Two steel gear axles in a servo stand upright from below, and their upper ends need holding by the plastic cover. Design the socket that goes between axle and cover.
- Axle: 1.97 mm across, hardened, chamfered 0.2 mm, not turning. It reaches 2.25 mm into the socket.
- Side load: up to 200 N at stall.
- Cover: a moulded boss 6 mm across, whose hole can be made to suit, up to 2.2 mm deep, with a 0.3 mm chamfer at its mouth. Keep its plastic below 30 MPa.
- A steel gear turns on the axle just below and may rise against the socket. It must not rub on the plastic boss.
- The cover is lowered over both axles at once, blind.
- Greased; 10,000 a year, two per servo.

An axle standing directly in the plastic would press on it with 200 / (1.97 x 1.55) = 65 MPa, over twice what is allowed. A sleeve 4 mm across spreads the load over 4 x 1.7 mm between the chamfers, or 29 MPa, and still leaves a 1 mm wall in the boss.

The sleeve is 2.4 mm long in a 2.2 mm hole. The 0.2 mm that stands out is the face the gear touches, so the gear never reaches the plastic. Brass runs well against greased steel there, and it turns quickly from bar.

The bore is reamed to 2 mm, which leaves the axle 0.03 mm of play. Both its ends have 0.3 mm chamfers, so the cover finds the two axles and the bush can go in either way up. Small chamfers outside start it in its hole.

The model, in CadQuery:

```python
"""Bush."""

import cadquery as cq

LEAD_IN = 0.3
BORE_D = 2
EDGE_BREAK = 0.1
STUB_CHAMFER = 0.2
BUSH_D = 4
BUSH_L = 2.4


def bore_through(length, mouth=EDGE_BREAK):
    """The bore of the bush, with a chamfer at each end."""
    r = BORE_D / 2
    return (
        cq.Workplane("XZ")
        .polyline(
            [
                (0, 0),
                (r + mouth, 0),
                (r, mouth),
                (r, length - mouth),
                (r + mouth, length),
                (0, length),
            ]
        )
        .close()
        .revolve(360, (0, 0), (0, 1))
    )


bush = (
    cq.Workplane("XY")
    .circle(BUSH_D / 2)
    .extrude(BUSH_L)
    .faces("<Z or >Z")
    .edges()
    .chamfer(STUB_CHAMFER)
    .cut(bore_through(BUSH_L, mouth=LEAD_IN))
)

result = bush
```
